A track idler's fork has a painted 50 mm square steel tube that slides in a painted square guide, 60 mm inside. Design the bearing between them as two identical halves, left and right. The yearly need is 480 halves.

Measure from the guide's mouth, inward negative. The guide is closed at -227 and 66 mm wide outside. Each side wall has a 12 mm hole at -163 to locate a half. Together, tube tolerance and coats take 0.9 mm of the inner fit; guide and liner errors take up to 0.9 mm of the outer one.

The tube moves 50 mm for track changes, and its 92 x 56 mm end plate may then come against the mouth. At worst the idler's axle, at +131, is pressed down with 6.0 kN while the tube's tail is at -195.

It works in mud and is greased at assembly. Keep the tooling cheap and simple.

Two painted steel tubes would scrape each other bare in mud, so a slippery plastic has to part them. Acetal slides well and takes up little water. At 480 halves a year a plain two-plate mould is reasonable.

Each half is a channel with a 3.9 mm wall. Its 59 mm back-to-back size leaves 1 mm of play in the guide, and 51.2 mm inside leaves 1.2 mm round the tube. The worst load puts 6.0 x 326 / 195 = 10 kN near the mouth. On about 34 x 30 mm of contact that is 10 MPa, low for acetal.

An 11.2 mm peg, 3 mm long, drops into the guide's hole; the tube then keeps it there. It is cored from inside to avoid a thick lump. A 3 mm lip outside the mouth stops the end plate.

A 32 x 90 mm window holds grease against the guide's wall, and the 4 mm gap between the halves is a second groove. The legs have 0.6° of draft, which spreads their tips to 59.6 mm and leaves only 0.4 mm of play there. Where errors take 0.9 mm, each leg springs in by 0.25 mm, which acetal bears easily. The legs' ends lean 4° so that the mould shuts without slides.

The part in build123d (millimetres):

```python
"""Guide liner. Half of the slider's bearing, with a grease pocket; the gap between the halves is a grease groove.
Each half is pushed out until its peg lies in the guide's hole, and the slider then locks both."""

import math
from build123d import *

LEAD_IN = 0.8
WHEEL_Z = 236
FRAME_TOP = 206
GUIDE_BORE = 2 * (WHEEL_Z - FRAME_TOP)
GUIDE_WALL = 3
GUIDE_X = (110, 337)
GUIDE = GUIDE_BORE + 2 * GUIDE_WALL
SLIDER = 50
LINER_L, LINER_LIP, LINER_FIT, LINER_PLAY, LINER_R, LINER_GAP, LINER_DRAFT = 213, 3, 1, 1.2, 2, 4, 0.6
LINER_LEAN = 4  # the ends of its legs, along which the mould's halves shut
PEG_X = 174
PEG_D = 11.2
PEG_L = 3
PEG_CORE = 6.5
PEG_ROOT = 1
GREASE_POCKET, GREASE_POCKET_X = (32, 90), 245


def across(x):
    """The plane square to X at x, along the guide's side wall: its own x is Y, its own y is Z."""
    return Plane.YZ.offset(x)


LINER_BACK, LINER_FACE, LINER_TIP = (GUIDE_BORE - LINER_FIT) / 2, (SLIDER + LINER_PLAY) / 2, LINER_GAP / 2
LINER_CREST = (LINER_BACK + LINER_FACE) / 2  # it is longest in the middle of its back
LINER_SPREAD, LINER_EASE = ((LINER_BACK - x) * math.tan(math.radians(LINER_DRAFT)) for x in (LINER_TIP, LINER_CREST))
LINER_SETBACK = (LINER_CREST - LINER_TIP) * math.tan(math.radians(LINER_LEAN))
LINER_LEGS = [(LINER_CREST, -LINER_L), (LINER_TIP, LINER_SETBACK - LINER_L), (LINER_TIP, LINER_LIP - LINER_SETBACK), (LINER_CREST, LINER_LIP)]  # from the side


def liner_outside():
    """A half of the liner before it is hollowed, with its lip and its peg; the guide's mouth is z = 0."""
    corner, tip = LINER_R + LINER_BACK - LINER_FACE, LINER_BACK + LINER_SPREAD
    with BuildPart() as half:
        with BuildSketch() as section:
            Polygon((LINER_TIP, -tip), (LINER_BACK, -LINER_BACK), (LINER_BACK, LINER_BACK), (LINER_TIP, tip), align=None)
            fillet(section.vertices().group_by(Axis.X)[-1], corner)
        extrude(amount=LINER_L + LINER_LIP, both=True)
        with BuildSketch(Plane.XZ):
            Polygon(*LINER_LEGS, (LINER_BACK, LINER_LIP - LINER_EASE), (LINER_BACK, LINER_EASE - LINER_L), align=None)
        extrude(amount=GUIDE, both=True, mode=Mode.INTERSECT)
        with BuildSketch(across(LINER_BACK)):
            Rectangle(2 * (LINER_BACK - corner - 1), LINER_LIP - LINER_EASE, align=(Align.CENTER, Align.MIN))
        extrude(amount=GUIDE / 2 - LINER_BACK, taper=LINER_DRAFT)
        with BuildSketch(across(LINER_BACK)), Locations((0, PEG_X - GUIDE_X[1])):
            Circle(PEG_D / 2)
        extrude(amount=PEG_L, taper=3)
        fillet(half.edges(Select.LAST).filter_by(GeomType.CIRCLE).sort_by(Axis.X)[0], PEG_ROOT)
    return half.part


mouth = LINER_FACE + LINER_SPREAD
with BuildPart() as liner:
    add(liner_outside())
    with BuildSketch() as hollow:
        Polygon((0, -mouth), (LINER_FACE, -LINER_FACE), (LINER_FACE, LINER_FACE), (0, mouth), align=None)
        fillet(hollow.vertices().group_by(Axis.X)[-1], LINER_R)
    extrude(amount=LINER_L, both=True, mode=Mode.SUBTRACT)
    chamfer([e for e in liner.edges(Select.NEW) if e.center().Z > 0 and e.center().X > LINER_TIP + 1], LEAD_IN)
    with BuildSketch(across(LINER_FACE)):
        with Locations((0, GREASE_POCKET_X - GUIDE_X[1])):
            RectangleRounded(*GREASE_POCKET, GREASE_POCKET[0] / 4)
        with Locations((0, PEG_X - GUIDE_X[1])):
            Circle(PEG_CORE / 2)
    extrude(amount=LINER_BACK - LINER_FACE, taper=3, mode=Mode.SUBTRACT)

result = liner.part
```
